This housing hangs in a robot's fork and turns the drive through 90° to the tool flange. Origin: where the two gear axes cross; y across the fork, z up; mm.
- Two equal bevel gears, 29.3 across, on cartridges from +y and from below: 36 mm noses, flanges seated 39 from the origin, 50 across, four M3 on 42.
- At −y: bend reducer's output, 34 mm spigot entering 2, eight M4 on 24. Its threads are in the reducer, so the screws come from inside.
- Below: tool reducer, seated at z −84, 61 mm body, eight M4 on 70. Its input reaches 29 up.
- Fork: 82 wide, 102 high, closed 77 behind the bend axis. From flange down, the body bends 30° toward the closed end and 200° the other way.
- Gear mesh is set at assembly and must be seen.
- Zeroing: the bend stands at zero when a 5 mm key lies both in a notch in the body's top edge at +y and in the fork's. A second notch, at the foot of the back, stands above the tool flange's, 36 mm away, when that is turned to 135°.
- Bend torque up to 43 N m; grease inside, hose water outside; 300 a year.

Everything here depends on bores that meet squarely at one point. The body is therefore milled from a 6061 block: 78 mm square, 2 mm clear of the fork on each side, and 131.5 mm tall. Its upper corners swing at a radius of 62 mm, well inside the 77 mm. Its lower corners swing at 93 mm, and only the bend's range keeps them off the fork: at 30° back, the body passes the lower edge of the closed end with 77 cos 30° − 51 sin 30° − 39 = 2.2 mm to spare.

A 56 mm room from the top holds the gears. Left open for a lid, with an O-ring groove round it, it shows the mesh while that is set. The two 36 mm seats are wider than the gears, so each cartridge goes in with its gear fitted.

On the reducer's side a 10 mm wall remains, 8 mm where the spigot enters. Its eight screws are put in through the opposite 36 mm bore, before that cartridge is fitted. From below, a 61 mm bore, 45 mm deep, centres the tool reducer and houses the lower cartridge's flange. M6 ports in the back and an M4 in front fill and vent the grease rooms.

CAD program (CadQuery, mm):

```python
"""Wrist body."""

import math
import cadquery as cq


def polar(r, angle):
    return r * math.cos(math.radians(angle)), r * math.sin(math.radians(angle))


def circle(pcd, count, start=0, step=None):
    """Places on a pitch circle."""
    return [polar(pcd / 2, start + k * (step or 360 / count)) for k in range(count)]


def corners(x, y, x0=0, y0=0):
    return [(x0 - x, y0 - y), (x0 + x, y0 - y), (x0 + x, y0 + y), (x0 - x, y0 + y)]


LEAD_IN = 0.5  # chamfer on pilots and seats
EDGE_BREAK = 0.4  # chamfer on the cut edges that a hand meets
SPIGOT = 2  # how far a reducer's output stands in its link
PITCH = {3: 0.5, 4: 0.7, 5: 0.8, 6: 1, 8: 1.25, 36: 1.5}
CLEARANCE = {3: 3.4, 4: 4.5, 5: 5.5, 6: 6.6, 8: 9}
DRILL_POINT = 140
CORD_SEAT = 1.2
CORD_GROOVE = 2.2
WRIST_O_RING = 60
PORT, PORT_PLUG_L, PLUG_RUN = 6, 6, 1.6  # both gear rooms are filled with NLGI 00 reducer grease: the bevels' through an M6 inlet for a nipple, the J6 reducer's through the M4 in front; each has an M6 outlet, and plugs shut them all from outside
ZERO_W, ZERO_L, ZERO_DEPTH = 5, 6, 3
J5_GEAR_OUT_D = 34
J6_GEAR_BODY_D = 61
FORK_GAP = 41
WRIST_HALF, WRIST_CORNER, WRIST_TOP, WRIST_BOTTOM = 39, 12, 47.5, -84
WRIST_LID_SCREWS, WRIST_LID_SCREW_SIZE = corners(31, 31), 3
J6_CASE_SCREWS, J6_CASE_SCREW_SIZE = circle(70, 8, 22.5), 4
GREASE_Z, GREASE_PLUG = -79, 4
WRIST_PORTS = [(0, 36), (0, -16), (0, -54)]  # in its back: inlet and outlet of the bevels' room, and the outlet of the J6 reducer's
J5_ZERO, J6_ZERO = (WRIST_HALF - 2.5, FORK_GAP + 4.5), 180  # ends of the J5 notch; at 135 degrees the flange's notch stands under the one in the wrist's back
WRIST_ROOM_D, WRIST_ROOM_FLOOR, WRIST_WALL, NOSE_SEAT = 56, -24, 10, 21
J5_OUTPUT_SCREWS, J5_OUTPUT_SCREW_SIZE = circle(24, 8), 4
CARTRIDGE_NOSE_D = 36
CARTRIDGE_SCREWS, CARTRIDGE_SCREW_SIZE = circle(42, 4, 45), 3
CENTRE = [(0, 0)]

# The wrist's faces, each looking outward
NEAR = cq.Plane((0, -WRIST_HALF, 0), (1, 0, 0), (0, -1, 0))  # the bend reducer's side: x forward, y up
FAR = cq.Plane((0, WRIST_HALF, 0), (1, 0, 0), (0, 1, 0))
FRONT = cq.Plane((WRIST_HALF, 0, 0), (0, 1, 0), (1, 0, 0))
BACK = cq.Plane((-WRIST_HALF, 0, 0), (0, -1, 0), (-1, 0, 0))
TOP = cq.Plane((0, 0, WRIST_TOP), (1, 0, 0), (0, 0, 1))
WRIST_FOOT = cq.Plane((0, 0, WRIST_BOTTOM), (1, 0, 0), (0, 0, -1))
NOSE_FACE = cq.Plane((0, 0, -WRIST_HALF), (1, 0, 0), (0, 0, -1))  # the J6 cartridge's, inside


def holes(profile, plane, at):
    """A tool revolved from (radius, height) corners, at each place."""
    tool = cq.Workplane("XZ").polyline(profile).close().revolve(360, (0, 0), (0, 1)).val()
    return cq.Workplane(plane).pushPoints(at).eachpoint(lambda place: tool.moved(place), True)


def point(d):
    return d / 2 / math.tan(math.radians(DRILL_POINT / 2))


def threaded(size, depth, floor, plane, at):
    """Threads at their major diameter, with the drill's run down to the floor."""
    core = size - PITCH[size]
    return holes([(0, 0), (size / 2, 0), (size / 2, -depth), (core / 2, -depth), (core / 2, -floor), (0, -floor - point(core))], plane, at)


def thread_depth(size):
    return 2.5 * size


def tapped(size, plane, at):
    """Blind threads, drilled three pitches further."""
    depth = thread_depth(size)
    return threaded(size, depth, depth + 3 * PITCH[size], plane, at)


def seat(d, depth, plane):
    """A bored pilot or bearing seat with its lead-in."""
    return holes([(0, 0), (d / 2 + LEAD_IN, 0), (d / 2, -LEAD_IN), (d / 2, -depth), (0, -depth)], plane, CENTRE)


def zero_path(r, angle):
    """The middle line of a zeroing notch, from outside a rim of that radius."""
    return [polar(r + 2 * ZERO_W, angle), polar(r - ZERO_DEPTH + ZERO_W / 2, angle)]


def notch(path, depth, plane):
    (x0, y0), (x1, y1) = path
    length = math.hypot(x1 - x0, y1 - y0) + ZERO_W
    angle = math.degrees(math.atan2(y1 - y0, x1 - x0))
    return (
        cq.Workplane(plane)
        .pushPoints([((x0 + x1) / 2, (y0 + y1) / 2)])
        .slot2D(length, ZERO_W, angle)
        .extrude(-depth)
    )


def groove_radii(bore):
    return bore / 2 - 0.2, bore / 2 - 0.2 + CORD_GROOVE


def o_ring_groove(bore, plane):
    """In a face."""
    inner, outer = groove_radii(bore)
    return cq.Workplane(plane).circle(outer).circle(inner).extrude(-CORD_SEAT)


J5_NOTCH, J6_NOTCH = [(0, J5_ZERO[0]), (0, J5_ZERO[1])], zero_path(WRIST_HALF, J6_ZERO)

wrist = (
    cq.Workplane("XY", origin=(0, 0, WRIST_BOTTOM))
    .rect(2 * WRIST_HALF, 2 * WRIST_HALF)
    .extrude(WRIST_TOP - WRIST_BOTTOM)
    .edges("|Z")
    .fillet(WRIST_CORNER)
    .faces("<Z or >Z")
    .edges()
    .chamfer(EDGE_BREAK)
)

# The bevels' room and its lid
wrist = (
    wrist.cut(cq.Workplane(TOP).circle(WRIST_ROOM_D / 2).extrude(WRIST_ROOM_FLOOR - WRIST_TOP))
    .cut(o_ring_groove(WRIST_O_RING, TOP))
    .cut(tapped(WRIST_LID_SCREW_SIZE, TOP, WRIST_LID_SCREWS))
)

# The J6 reducer's room
wrist = wrist.cut(seat(J6_GEAR_BODY_D, -WRIST_BOTTOM - WRIST_HALF, WRIST_FOOT)).cut(
    tapped(J6_CASE_SCREW_SIZE, WRIST_FOOT, J6_CASE_SCREWS)
)

# The bevel cartridges
for plane in (FAR, NOSE_FACE):
    wrist = wrist.cut(seat(CARTRIDGE_NOSE_D, NOSE_SEAT, plane)).cut(
        tapped(CARTRIDGE_SCREW_SIZE, plane, CARTRIDGE_SCREWS)
    )

# The J5 reducer's output
wrist = (
    wrist.cut(seat(J5_GEAR_OUT_D, SPIGOT, NEAR))
    .cut(cq.Workplane("XZ").circle((CARTRIDGE_NOSE_D - 2) / 2).extrude(WRIST_HALF - WRIST_WALL))
    .cut(
        cq.Workplane("XZ")
        .pushPoints(J5_OUTPUT_SCREWS)
        .circle(CLEARANCE[J5_OUTPUT_SCREW_SIZE] / 2)
        .extrude(WRIST_HALF)
    )
)

# Grease ports
wrist = wrist.cut(tapped(GREASE_PLUG, FRONT, [(0, GREASE_Z)])).cut(
    threaded(PORT, PORT_PLUG_L + PLUG_RUN, WRIST_HALF - WRIST_ROOM_D / 2 + 1, BACK, WRIST_PORTS)
)

# Zeroing notches
wrist = wrist.cut(notch(J5_NOTCH, ZERO_DEPTH, TOP)).cut(notch(J6_NOTCH, ZERO_L, WRIST_FOOT))

result = wrist
```
